Design the seal between a moulded hull and its flat steel lid, for a robot that works 10 m down in pool water. The groove is in the hull, 5.2 mm wide and 3 mm deep, and the lid closes it flat against its rims. From the hull's centre, the groove's middle line is a rectangle of 370 x 226 mm with 9 mm corners. At each short end a nose 77 mm wide runs out to x = ±198; its outer corners have a radius of 4 mm, and 5 mm where it joins the rectangle. Outside pressure reaches 1 bar; inside it may reach 0.3 bar. The water is chlorinated or salted, up to 30 °C. The lid is opened for battery changes. We need 2,000 a year.

The seal has to follow tight corners, hold 1 bar from outside and survive being opened. I choose a round silicone cord 4 mm thick. The lid squeezes it to 3 mm, which is 25%. Its section of 12.6 mm² fills 81% of the 15.6 mm² groove, so the rubber has somewhere to go and the lid still closes on the rims.

Cord cut to length would leave a joint to glue, and a joint is where it would leak. I have it pressed as an endless ring, already in the shape of the groove, so that it lies in the 4 and 5 mm corners without being forced. The mould parts at the cord's mid-height. That puts the flash at the sides, clear of the two lines that seal against hull and lid.

CAD program (CadQuery, mm):

```python
"""Rim gasket."""

import cadquery as cq

HULL_X = 185
HULL_Y = 113
HULL_R = 9
HULL_WALL = 4
NOSE_X = 198
NOSE_Y = 38.5
NECK_R = 5
CORD_D = 4


def rim_seal_outline():
    """The line of the rim gasket under the hull's skin."""
    hull_x = HULL_X - HULL_R
    hull_y = HULL_Y - HULL_R
    neck_x = HULL_X + NECK_R
    neck_y = NOSE_Y + NECK_R
    nose_x = NOSE_X - HULL_WALL
    nose_y = NOSE_Y - HULL_WALL
    return (
        cq.Workplane("XY")
        .moveTo(-hull_x, -HULL_Y)
        .hLineTo(hull_x)
        .tangentArcPoint((HULL_R, HULL_R))
        # nose at +X
        .vLineTo(-neck_y)
        .tangentArcPoint((NECK_R, NECK_R))
        .hLineTo(nose_x)
        .tangentArcPoint((HULL_WALL, HULL_WALL))
        .vLineTo(nose_y)
        .tangentArcPoint((-HULL_WALL, HULL_WALL))
        .hLineTo(neck_x)
        .tangentArcPoint((-NECK_R, NECK_R))
        .vLineTo(hull_y)
        .tangentArcPoint((-HULL_R, HULL_R))
        .hLineTo(-hull_x)
        .tangentArcPoint((-HULL_R, -HULL_R))
        # nose at -X
        .vLineTo(neck_y)
        .tangentArcPoint((-NECK_R, -NECK_R))
        .hLineTo(-nose_x)
        .tangentArcPoint((-HULL_WALL, -HULL_WALL))
        .vLineTo(-nose_y)
        .tangentArcPoint((HULL_WALL, -HULL_WALL))
        .hLineTo(-neck_x)
        .tangentArcPoint((NECK_R, -NECK_R))
        .vLineTo(-hull_y)
        .tangentArcPoint((HULL_R, -HULL_R))
        .close()
    )


path = rim_seal_outline()
cord = (
    cq.Workplane("YZ", origin=(-(HULL_X - HULL_R), -HULL_Y, 0))
    .circle(CORD_D / 2)
    .sweep(path)
)

result = cord
```
